Please design the seal on top of an actuator's deck plate. A rectangular tube and, in front of it, the motor's cover both stand on this plate, and rain must not creep in under either. Gear grease gets onto it. The screws allow for 0.4 mm between the faces. The actuator's thrust does not pass through the joint, but a pull on it does. 2,000 a year.

Origin: the tube's axis. The deck is 62 mm wide, from 65 mm in front to 22 mm behind, with its front corners cut off by 11 mm and every corner then rounded to a 5 mm radius.
- Tube: 62 x 42 mm, walls 3 mm front and back, 2 mm at the sides.
- A round boss, 35.7 mm in diameter with a 0.8 mm root radius, rises inside the tube.
- Motor: 36 mm in diameter, centred 43 mm in front; it must sit on bare metal.
- A cable grommet with an 11 mm flange, 22 mm right and 30 mm in front.
- M4 screws at ±24.5, ±14.5 mm; M4 rods at ±23.5 mm, 47 mm in front.

One gasket for both joints means a single piece to place, and no seam where tube and cover meet.

NBR withstands the grease. A 0.5 mm sheet closed to 0.4 mm is squeezed by a fifth, and being so thin it hardly lets the tube rock. A steel-rule die cuts it in one stroke.

The outline follows the deck. The openings need more thought:

- **Boss:** a round hole of 37.2 mm ends where the root radius runs out. It takes 0.6 mm from the tube's front and back walls at their middle and still leaves 2.4 mm covered.
- **Motor:** 37 mm, so the motor stands on the plate itself and keeps its gear square.
- **Grommet:** 11.4 mm. Only about 1.4 mm of rubber would remain between this hole and the motor's, and such a strip tears, so a 7 mm slot joins the two.
- **Screws and rods:** 4.5 mm holes. The narrowest land left, between rod and motor, is 3.1 mm.

The model, in build123d:

```python
"""Deck gasket. Under the tube and the motor cover, drawn at its free thickness"""

from build123d import *

MOTOR_D = 36
CASE_WIDTH = 62
CASE_FRONT = -65
CASE_BACK = 22
DECK_GASKET = 0.5
TUBE_DEPTH = 42
TUBE_FACE = 3
PORTS = [(x, y) for x in (-24.5, 24.5) for y in (-14.5, 14.5)]
TIE_RODS = [(-23.5, -47), (23.5, -47)]
TILT_MODULE = 1
TILT_TEETH = (34, 17, 18)
IDLER_Y = -TILT_MODULE * (TILT_TEETH[0] + TILT_TEETH[1]) / 2
TILT_MOTOR_Y = IDLER_Y - TILT_MODULE * (TILT_TEETH[1] + TILT_TEETH[2]) / 2
WIRE_HOLE = (22, -30)
WIRE_HOLE_D = 9
CLEAR = {2: 2.4, 3: 3.4, 4: 4.5, 5: 5.5, 6: 6.6, 8: 9}  # ISO 273 medium
CUT = Mode.SUBTRACT
CENTRE = [(0, 0)]


def outline(*corners):
    """A polygon; a third number rounds that corner."""
    with BuildSketch() as s:
        Polygon(*[c[:2] for c in corners], align=None)
        for c in corners:
            if len(c) > 2 and c[2] > 0:
                fillet(s.vertices().sort_by_distance((c[0], c[1], 0))[0], c[2])
    return s.sketch


def symmetric(*corners):
    """An outline from its right half."""
    return outline(*corners, *[(-c[0], *c[1:]) for c in reversed(corners)])


def discs(d, at=CENTRE):
    with BuildSketch() as s:
        with Locations(*at):
            Circle(d / 2)
    return s.sketch


def strokes(width, lines):
    """Round-ended ribs or slots from point to point."""
    with BuildSketch() as s:
        for a, b in lines:
            SlotCenterPoint(((a[0] + b[0]) / 2, (a[1] + b[1]) / 2), b, width)
    return s.sketch


def combined(*sketches, less=()):
    with BuildSketch() as s:
        for one in sketches:
            add(one)
        for one in less:
            add(one, mode=CUT)
    return s.sketch


def pull(sketch, start, end, taper=0, mode=Mode.ADD, on=Plane.XY, nose=0):
    """Extrudes a sketch from start to end along the plane's normal; the taper is its draft toward the end, the nose a radius round that end."""
    solids = []
    for face in sketch.faces():
        with BuildPart() as feature:
            extrude(face, end - start, dir=(0, 0, 1))
            if taper:
                draft([wall for wall in feature.faces() if abs(wall.normal_at().Z) < 0.5], Plane.XY, taper if end > start else -taper)
            if nose:
                fillet(feature.faces().sort_by(Axis.Z)[-1 if end > start else 0].edges(), nose)
        solids.append(on.offset(start).location * feature.part)
    add(solids, mode=mode)


def case_plan(inset=0, back=CASE_BACK):
    x = CASE_WIDTH / 2 - inset
    return symmetric((x - 11 + 0.6 * inset, CASE_FRONT + inset, 5 - inset), (x, CASE_FRONT + 11 + 0.4 * inset, 5 - inset), (x, back - inset, 5 - inset))


openings = [discs(TUBE_DEPTH - 2 * TUBE_FACE + 1.2), discs(MOTOR_D + 1, [(0, TILT_MOTOR_Y)]), discs(WIRE_HOLE_D + 2.4, [WIRE_HOLE]), strokes(7, [((0, TILT_MOTOR_Y), WIRE_HOLE)])]
with BuildPart() as p:
    pull(combined(case_plan(), less=[*openings, discs(CLEAR[4], PORTS + TIE_RODS)]), 0, DECK_GASKET)

result = p.part
```
